Under the main circuit board of a power supply, conductors at up to 390 V end 2 mm above an earthed steel floor, and this part keeps the two apart; 20,000 a year. From the case's middle and front, the board covers x ±50 and y 22 to 236. It is cut away for fans, from x 8.5 outward at y 101 to 126 on the right and y 176.5 to 201.5 on the left, and for an earth stud left of x -28, before y 38. Standoffs 4.2 thick rise at (45, 28), (-45, 80), (±45, 133) and (±45, 228). The walls' inner faces are at x ±51.85, with a bend of 0.8 inside radius at their foot, and their tops are 38 above the floor. Mains parts stand close to the right wall from y 24 to 96 and to the left from y 40 to 128.

With 2 mm of air and a chance of a loose strand or a bent lead, I want solid insulation on the steel. Flame-retardant polycarbonate film, 0.5 thick, does that and leaves 1.5 above it.

Its outline follows the board's, notches included, so that fans and earth stud pass and every lead tail has film below it. The holes are 4.6, which gives the standoffs 0.2 all round.

Where mains parts come near the walls, a flap folds up each side: 72 long on the right, 88 on the left. Each reaches 37.5 above the floor, 0.5 below the wall's top, so the lid does not catch it. The fold's outer radius is 1, larger than the steel's 0.8, so the film lies into the corner without riding up.

One stroke of a steel-rule die cuts the flat shape, the outline's corners rounded to 1 mm and the flaps' left square, and the flaps are folded over a warm form. It is stuck to the floor.

The part in OpenSCAD (millimetres):

```openscad
// Liner.

$fn = 96;

W = 108;
T = 1; // the case's steel sheet
NEST = 0.15; // play on each side between parts that go into each other
BASE_W = W - 2 * (T + NEST);
WALL_X = BASE_W / 2 - T; // the walls' inner faces
FANS = [[30.6, 113.5], [-30.6, 189]]; // x, y
BOARD_X = 50;
BOARD_Y = [22, 236];
FAN_NOTCH_X = 8.5;
FAN_NOTCH_L = 25;
EARTH_NOTCH = [-28, 38];
STANDOFFS = [[45, 28], [-45, 80], [45, 133], [-45, 133], [45, 228], [-45, 228]];
BOARD_R = 1;
LINER_T = 0.5;
LINER_HOLE = 4.6;
FLAPS = [[1, 24, 96], [-1, 40, 128]]; // side, start, end: the liner is folded up each wall, from y to y
FLAP_TOP = 38.5; // counts from the case's underside, T below the film
eps = 0.01;

// Section of a bent sheet, from the board's edge out to the wall and up it.
module bent_strip(side, top, thickness, radius) {
    outer = radius + thickness;
    steps = $fn / 4;
    bend_x = WALL_X - outer;
    polygon([
        [side * (BOARD_X - eps), 0],
        for (i = [0 : steps])
            let (a = -90 + 90 * i / steps)
            [side * (bend_x + outer * cos(a)), outer + outer * sin(a)],
        [side * WALL_X, top],
        [side * (WALL_X - thickness), top],
        for (i = [0 : steps])
            let (a = -90 * i / steps)
            [side * (bend_x + radius * cos(a)), outer + radius * sin(a)],
        [side * (BOARD_X - eps), thickness]
    ]);
}

// With a notch for the earth stud and one for each fan.
module board_outline() {
    difference() {
        translate([-BOARD_X, BOARD_Y[0]])
            square([2 * BOARD_X, BOARD_Y[1] - BOARD_Y[0]]);
        translate([-BOARD_X - eps, BOARD_Y[0] - eps])
            square([EARTH_NOTCH[0] + BOARD_X + eps, EARTH_NOTCH[1] - BOARD_Y[0] + eps]);
        for (fan = FANS)
            translate([sign(fan[0]) * (FAN_NOTCH_X + BOARD_X + eps) / 2, fan[1]])
                square([BOARD_X + eps - FAN_NOTCH_X, FAN_NOTCH_L], center = true);
    }
}

module liner() {
    linear_extrude(LINER_T)
        difference() {
            // rounds the outer and the inner corners
            offset(r = BOARD_R) offset(r = -2 * BOARD_R) offset(delta = BOARD_R)
                board_outline();
            for (p = STANDOFFS)
                translate(p) circle(d = LINER_HOLE);
        }
    for (flap = FLAPS)
        translate([0, flap[2], 0])
            rotate([90, 0, 0])
                linear_extrude(flap[2] - flap[1])
                    bent_strip(flap[0], FLAP_TOP - T, LINER_T, LINER_T);
}

liner();
```
